This piece guards the foot of a driverless truck's nose and flanks when the scanners miss an obstacle: 2,600 kg at 0.3 m/s with the forks raised, or 117 J, and at 1.3 m/s with them down, or 2.2 kJ. Measure x rearward from the line where the nose's corner arcs begin, and z from the floor. Flat side walls, 787.3 mm apart outside, run from x = 33 to 650. A plastic cover stands inside the nose; its corners reach up to 288 mm from two points at x = 0, 100 mm either side of the centreline. A battery rolls out sideways between x = 330 and 558, at z = 120. A scanner sits outside each corner, 47° off straight ahead from that corner's point; its 15 mm plug passes inward at z = 225. Guard tubes of 38 mm lie along both flanks, centred at z = 68. A level plate, 4.76 mm thick, is welded inside the nose at z = 200, forward of x = -135. A tow hook needs a 35 mm hole in each corner, at z = 118 and 70° off straight ahead from that corner's point. Ramps need 16 mm of ground clearance at the nose. One per truck, 200 a year.

The piece has to take blows, carry tubes and scanners, and wrap round a cover. I use one strip of 6.35 mm mild steel, laser-cut flat and rolled at two corners. One strip has no seam on the nose, where it is hit, and at 200 a year rolling needs no press tool.

The outer corner radius is 300 mm, so the inside, at 293.65, clears the cover by at least 5 mm. To stop the truck within that gap of 5.65 mm takes 21 kN at 0.3 m/s, but 389 kN at 1.3 m/s. Between the plate inside and the side walls, each bend is bowed by 12 mm. With a plastic moment of 580 N m (245 x 6.35 mm at 235 MPa) it folds at about 2 x 580 N m / 12 mm = 97 kN, or 193 kN for both. So the strip takes the slow blow, but a full-speed one bends it into the cover, and both must then be replaced. The tails lie flat on the side walls and are welded to them, partly through three 15 mm holes a side. To weld soundly to the wall behind, a plug weld needs the strip's thickness plus 8 mm, or 14.4 mm; an 8 mm hole would be 6.4 mm too narrow.

The lower edge is 78 mm above the floor at the nose and 58 along the flanks, where it backs the guard tubes. The upper edge rises from 266 mm at the nose to 346 on the flank, with a dip beside each scanner, then drops to 100 mm before the battery's opening. There the strip is a sill, 20 mm under the battery. A 25 mm hole at each scanner takes the plug and leaves room for a grommet.

The model, in CadQuery:

```python
"""Skirt. Rolled from one strip; its tails form the sills of the battery bay. The brief's x = 0 is x = -850 here."""

import math
import cadquery as cq


def sin(degrees):
    return math.sin(math.radians(degrees))


def cos(degrees):
    return math.cos(math.radians(degrees))


SIDES = (-1, 1)
T6 = 6.35
HALF = 400
NOSE_X, NOSE_Y, NOSE_R = -850, 100, 300  # centre and radius of the skirt's corners
CORNER_X = -200
SKIRT_FOOT, SILL_TOP = 58, 100
SKIRT_EDGE = [(0, 78, 266), (5, 78, 282), (17, 78, 293), (29, 78, 301), (40, 78, 309), (49, 78, 284), (62, 76, 294), (76, 67, 312), (90, SKIRT_FOOT, 319)]  # angle, foot, top
SKIRT_SIDE = [(-812, 319), (-710, 346), (-534, 174), (-532, SILL_TOP), (CORNER_X, SILL_TOP)]
TOW_HOLE, SKIRT_HOLES = (70, 118, 35), [(79, 262, 7), (87, 281, 7)]  # angle, height, diameter
SKIRT_PLUGS = [(-802, 196), (-802, 296), (-565, 163)]  # holes for plug welds
PLUG_WAY = 25
SCAN_ANGLE = 47
SCAN_PORT_Z = 225


def skirt_point(side, angle, radius, z):
    return cq.Vector(NOSE_X - radius * cos(angle), side * (NOSE_Y + radius * sin(angle)), z)


stations = []
for side in SIDES:
    ends = [[skirt_point(side, a, NOSE_R + r, z) for r, z in ((-20, low), (20, low), (20, high), (-20, high))] for a, low, high in SKIRT_EDGE]
    ends += [[cq.Vector(x, side * (HALF + r), z) for r, z in ((-20, SKIRT_FOOT), (20, SKIRT_FOOT), (20, high), (-20, high))] for x, high in SKIRT_SIDE]
    stations += ends[::side]
envelope = cq.Solid.makeLoft([cq.Wire.makePolygon(corners, close=True) for corners in stations], True)

inner_r = NOSE_R - T6
skirt = (
    cq.Workplane("XY")
    .moveTo(CORNER_X + 10, HALF)
    .hLineTo(NOSE_X)
    .tangentArcPoint((-NOSE_R, -NOSE_R))
    .vLineTo(-NOSE_Y)
    .tangentArcPoint((NOSE_R, -NOSE_R))
    .hLineTo(CORNER_X + 10)
    .vLine(T6)
    .hLineTo(NOSE_X)
    .tangentArcPoint((-inner_r, inner_r))
    .vLineTo(NOSE_Y)
    .tangentArcPoint((inner_r, inner_r))
    .hLineTo(CORNER_X + 10)
    .close()
    .extrude(400)
    .intersect(cq.Workplane(obj=envelope))
)

for side in SIDES:
    for angle, z, d in [TOW_HOLE, *SKIRT_HOLES, (SCAN_ANGLE, SCAN_PORT_Z, PLUG_WAY)]:
        plane = cq.Plane(skirt_point(side, angle, NOSE_R, z), normal=(-cos(angle), side * sin(angle), 0))
        skirt = skirt.cut(cq.Workplane(plane).workplane(offset=-20).circle(d / 2).extrude(30))

# a plug weld needs at least T6 + 8
skirt = skirt.cut(cq.Workplane("XZ").pushPoints(SKIRT_PLUGS).circle(15 / 2).extrude(HALF, both=True))

result = skirt
```
